Rain must be kept off the air windows of a lantern's chimney, and this is the part that does it. With the chimney's flat top as zero, the chimney is 54 mm across, its top slopes down 3.2 mm from radius 11.5 mm to its edge, and its windows lie 8 to 17 mm down; a bush with a 10 mm shank and a 13 mm collar clamps both parts together from above. A housing 67.6 mm across, with vents out to radius 31.7 mm in its top, stands 22.5 mm down, and when the globe is out the whole top sinks until this part rests on it. It lives outdoors, and 100,000 are made a year.

The cap needs reach more than strength. Its rim has a radius of 37.2 mm and hangs 8.2 mm below the chimney's top. That is 10.2 mm outside the windows, so rain up to about 47 degrees from vertical misses them. Water also drips about 2 mm outside the housing's wall, clear of the vents.

It is 0.5 mm DC01, pressed as a shallow dome and painted. The sloping top and the small step near radius 28 mm stiffen the sheet, which would otherwise pop in and out like a can lid. The flat middle lies on the chimney under the bush's collar, with a 10.3 mm hole round the shank.

The rim is rolled inwards into a bead, which leaves no sharp edge for fingers. The bead's bore of 70 mm passes over the housing, so when the top sinks the dome lands on the housing and the rim closes round it.

The part in CadQuery (millimetres):

```python
"""Top cap. Z is measured up from the lantern's foot: the chimney's flat top, on which the cap lies, is at Z = 279.5."""

from math import copysign, tan
import cadquery as cq

T = 0.5  # sheet
HEIGHT = 280
FLAT_R = 11.5
CAP = [(0, HEIGHT), (FLAT_R, HEIGHT, 10), (27, 277.5, 1.5), (28, 276.7, 1), (37.2, 274.5, 1.5)]
CAP_CURL = [(37.2, 271.3, 1.1), (35, 271.3, 1.1), (35, 273)]
NIPPLE_HOLE = 10.3


def rounded(path, corners):
    """Lines and arcs through corners, drawn on from the first; the inner corners end in their radius."""
    points = [cq.Vector(*c[:2]) for c in corners]
    start = points[0]
    for before, corner, after, given in zip(points, points[1:], points[2:], corners[1:]):
        way_in, way_out = (corner - before).normalized(), (after - corner).normalized()
        reach = given[2] * tan(way_in.getAngle(way_out) / 2)
        if (corner - start).Length > reach + 1e-6:
            end = corner - way_in * reach
            path = path.lineTo(end.x, end.y)
        start = corner + way_out * reach
        path = path.tangentArcPoint((start.x, start.y), relative=False)
    return path.lineTo(points[-1].x, points[-1].y)


def inner(corners, t=T):
    """The corners of a wall's other face, t to the right."""
    ways = [(cq.Vector(*b[:2]) - cq.Vector(*a[:2])).normalized() for a, b in zip(corners, corners[1:])]
    moved = []
    for corner, u, v in zip(corners, ways[:1] + ways, ways + ways[-1:]):
        shift = (u + v) * (t / (1 + u.dot(v)))
        moved.append((corner[0] + shift.y, corner[1] - shift.x, *(r + t * copysign(1, u.cross(v).z) for r in corner[2:])))
    return moved


def wall(corners, t=T):
    """The section of a wall that lies to the right of those corners."""
    other = inner(corners, t)[::-1]
    path = rounded(cq.Workplane("XZ").moveTo(*corners[0]), corners)
    return rounded(path.lineTo(*other[0]), other).close()


corners = CAP + CAP_CURL

result = wall([(NIPPLE_HOLE / 2, HEIGHT), *corners[1:]]).revolve(360, (0, 0, 0), (0, 1, 0))
```
